- Balances a drone's camera ball about its tilt axis, so that the motor needn't hold it up all day.
- Datum: tilt axis at the ball's centre, mm.
- Moment needed: 1,300 g mm below the axis and 430 g mm behind it, within a tenth.
- Mounting face: a 2 mm bracket sheet, its front at 24 behind the axis, with a 3.4 hole 49 below the axis. The part sits in front of the sheet, and the hole is reached from behind.
- Room: the ball's inside wall has a radius of 64.5. A nut 6.3 across stands on the same face, 10 beside the hole and 10 above it.
- Vibration from the rotors; dry.
- 100 a year.

The two moments settle nearly everything. At 49 mm below the axis, 1,300 g mm takes about 27 g. To give 430 g mm to the rear, those 27 g must have their centre 16 mm behind the axis. The sheet's face lies at 24 mm, so the part is 16 mm long.

In brass, 27 g at that length makes a cylinder of 16 mm diameter. In aluminium it would be 28 mm, and the ball's wall leaves a radius of only about 11 mm below the hole.

It is turned from C360 bar, which cuts freely, and it is drilled, tapped and parted off in one chucking. An M3 thread, 6 mm deep, takes a screw from behind the sheet. The seat's edge has a 0.5 mm chamfer.

Without the weight the motor would hold about 0.004 N m with the camera level, and up to 0.013 N m when it looks steeply down.

The part in OpenSCAD (millimetres):

```openscad
// Trim weight. The origin is the middle of the seat, 24 behind the tilt axis and 49 below it; z points to the rear.

$fn = 96;

TRIM_D = 16;
TRIM_LENGTH = 16;
TRIM_DEPTHS = [6, 8];

eps = 0.01;

// A blind tapped hole, from z = 0 downward, with the drill's point.
module tapped_hole(diameter, pitch, thread, drilled) {
    core = (diameter - pitch) / 2;
    rotate_extrude()
        polygon([
            [0, eps], [diameter / 2, eps], [diameter / 2, -thread],
            [core, -thread], [core, -drilled], [0, -drilled - 0.6 * core]
        ]);
}

r = TRIM_D / 2;

difference() {
    rotate_extrude()
        polygon([[0, 0], [r - 0.5, 0], [r, -0.5], [r, -TRIM_LENGTH], [0, -TRIM_LENGTH]]);
    tapped_hole(3, 0.5, TRIM_DEPTHS[0], TRIM_DEPTHS[1]);
}
```
